Through the middle of a robot's turning joint runs a cable passage, which must be kept apart from the grease of the gears around it. The part stands still on the base. Heights are from the base's foot: the base has a 110.1 mm bore whose lower rim is a flat face at 98, with four M6 threads on a 132 mm circle, and is free below down to 70. Above it the reducer's hollow input, 114 mm in bore, spins round the part at 1,130 rpm. A 110 mm shaft seal in the turret rubs on it between 338 and 350, at under 0.1 m/s. Inside, a plastic liner 97 mm across turns with the turret, and its flange begins at 359. Sixty a year.

The neighbours leave a thin ring: 97 mm inside and 114 outside. The seal settles the outside at 110, which stays 2 mm clear of the spinning input. A 100 mm bore leaves 1.5 mm round the liner and a 5 mm wall.

It is turned in one piece from S355 hollow bar. Turning gives the seal a round track, but also a fine spiral that can draw grease past the lip, so the track is then polished with no feed along the tube, to Ra 0.2 to 0.8 µm. At under 0.1 m/s it needs no hardening. The tube ends at 356, 6 mm past the seal and 3 mm short of the liner's flange. A 0.5 mm chamfer on its top edge would narrow it only to 109 mm, where a seal of this size needs about 104.5; it would catch the seal's lip and fold or cut it as the tube is pushed up. So the outside has a smooth 29° lead-in there, from 110 down to 104.5 mm over the last 5 mm, with rounded edges; that still ends above the seal.

A flange at the foot, 150 mm across and 8 thick, bears on the base's face from below, so the tube is pushed up through the bore after the reducer is in. Sealant between flange and face stops the grease that creeps down round the tube. The flange's four M6 screws are countersunk, so that nothing stands out below it, toward a plate at 67 that turns with the turret. The cables lie under that plate and never touch the flange.

The model, in FreeCAD:

```python
"""Cable tube."""

import math
import FreeCAD as App
import Part
from FreeCAD import Vector

LEAD_IN = 1
PLAY = 0.06
CLEAR = {3: 3.4, 4: 4.5, 5: 5.5, 6: 6.6, 8: 9, 10: 11, 12: 13.5, 16: 17.5, 20: 22, 24: 25}
SINK = {6: 13.44, 8: 17.92}  # ISO 10642 heads
BASE_CEILING = 98
TUBE_TOP, TUBE_BORE = 356, 100
TUBE_LEAD_IN = (104.5, 5, 1)  # spreads the shaft seal's lip as the tube is pushed up: diameter at the top, length, radius of its edges
CABLE_TUBE_PCD = 132


def polar(radius, angle):
    return radius * math.cos(math.radians(angle)), radius * math.sin(math.radians(angle))


def outline(corners):
    """A polygon; a third number rounds that corner."""
    points, ends, arcs = [Vector(c[0], 0, c[1]) for c in corners], [], {}
    for k, corner in enumerate(corners):
        p = points[k]
        if len(corner) < 3:
            ends.append((p, p))
            continue
        a = (points[k - 1] - p).normalize()
        b = (points[(k + 1) % len(points)] - p).normalize()
        half = a.getAngle(b) / 2
        reach = corner[2] / math.tan(half)
        ends.append((p + a * reach, p + b * reach))
        middle = p + (a + b).normalize() * (corner[2] * (1 / math.sin(half) - 1))
        arcs[k] = Part.Arc(ends[-1][0], middle, ends[-1][1]).toShape()
    edges = []
    for k in range(len(ends)):
        edges.append(Part.LineSegment(ends[k - 1][1], ends[k][0]).toShape())
        if k in arcs:
            edges.append(arcs[k])
    return Part.Face(Part.Wire(edges))


def spun(corners):
    """A solid of revolution from (radius, height) corners."""
    return outline(corners).revolve(Vector(0, 0, 0), Vector(0, 0, 1), 360)


def make_cable_tube():
    start = BASE_CEILING - 8
    flange, tube, bore = 150 / 2, (110 - PLAY) / 2, TUBE_BORE / 2
    lead = LEAD_IN / 2
    d, length, edge = TUBE_LEAD_IN
    body = spun([
        (flange - lead, start), (flange, start + lead),
        (flange, BASE_CEILING - lead), (flange - lead, BASE_CEILING),
        (tube, BASE_CEILING), (tube, TUBE_TOP - length, edge), (d / 2, TUBE_TOP, edge),
        (bore + lead, TUBE_TOP), (bore, TUBE_TOP - lead),
        (bore, start + lead), (bore + lead, start),
    ])

    # countersunk M6 holes, from below
    head, hole, depth = SINK[6] / 2, CLEAR[6] / 2, 10
    sink = spun([(0, 0), (head, 0), (hole, head - hole), (hole, depth), (0, depth)])
    sinks = [sink.translated(Vector(*polar(CABLE_TUBE_PCD / 2, 45 + 90 * k), start)) for k in range(4)]
    return body.cut(sinks)


result = make_cable_tube()
Part.show(result)
```
